The rover's battery is changed in the field, and this tray carries it in and out. One a year.

Take the middle of the battery's underside as datum, x along the rover.
- Battery: 181 mm along x, 167 mm across, 77 mm high, 3.3 kg, with sharp lower edges.
- A hold-down clamp straddles it. Its feet stand beside the battery on the tray, with M5 nuts at x = ±22, y = ±97. Screws come up through the floor, the tray and the feet.
- The tray rests on the flat floor and leaves along x through an opening 224 mm wide and 114 mm high. The opening's lower edge is 5 mm above the floor, so the tray is first lifted over it.

The clamp only presses down. The tray itself has to keep the battery from sliding fore and aft, at shocks of 5 g. Keep it light.

The tray has to stop 3.3 kg × 5 × 9.81 = 162 N along x and otherwise lie flat, so it is one 2 mm sheet with a lip folded up at each end. 5052 bends without cracking at the 2 mm inside radius.

The lips stand 185.6 mm apart inside. That leaves 2.3 mm at each end of the battery, so its sharp edges clear the bends. They rise 20 mm above the sheet. Even if the battery pushes only on a lip's top edge, the bend sees 162 × 20 / 143 = 23 MPa.

The sheet is 214 mm wide: enough to carry the clamp's feet, and 10 mm less than the opening. Four 5.5 mm holes pass the floor's screws, so the same screws hold tray, clamp and battery.

A 140 × 130 mm window in the middle saves about 0.1 kg.

The part in CadQuery (millimetres):

```python
"""Battery cradle. Its lips hold the battery fore and aft, and it slides out with it once four screws under the floor are undone.
z = 0 is the sheet's underside, 2 mm below the battery's."""

import cadquery as cq

SIDE_PLAY = 0.3
CLEAR = {3: 3.4, 4: 4.5, 5: 5.5, 6: 6.6, 8: 9.0}
WALL_T = 2
BATTERY = (181, 167, 77)
BATTERY_SCREWS, CRADLE_HALF, CRADLE_WINDOW = [(x, y) for x in (-22, 22) for y in (-97, 97)], 107, (140, 130)


def trough(width, height, radius, z=0):
    """A block standing on z, as long as the cradle, its two long lower edges rounded."""
    return (
        cq.Workplane("XY", origin=(0, 0, z))
        .box(width, 2 * CRADLE_HALF, height, centered=(True, True, False))
        .edges("|Y and <Z")
        .fillet(radius)
    )


width = BATTERY[0] + 2 * (2 * WALL_T + SIDE_PLAY)
height = 22

window = (
    cq.Workplane("XY")
    .rect(*CRADLE_WINDOW)
    .extrude(WALL_T)
    .edges("|Z")
    .fillet(10)
)
screws = cq.Workplane("XY").pushPoints(BATTERY_SCREWS).circle(CLEAR[5] / 2).extrude(WALL_T)

cradle = (
    trough(width, height, 2 * WALL_T)
    .cut(trough(width - 2 * WALL_T, height - WALL_T, WALL_T, z=WALL_T))
    .cut(window)
    .cut(screws)
)

result = cradle
```
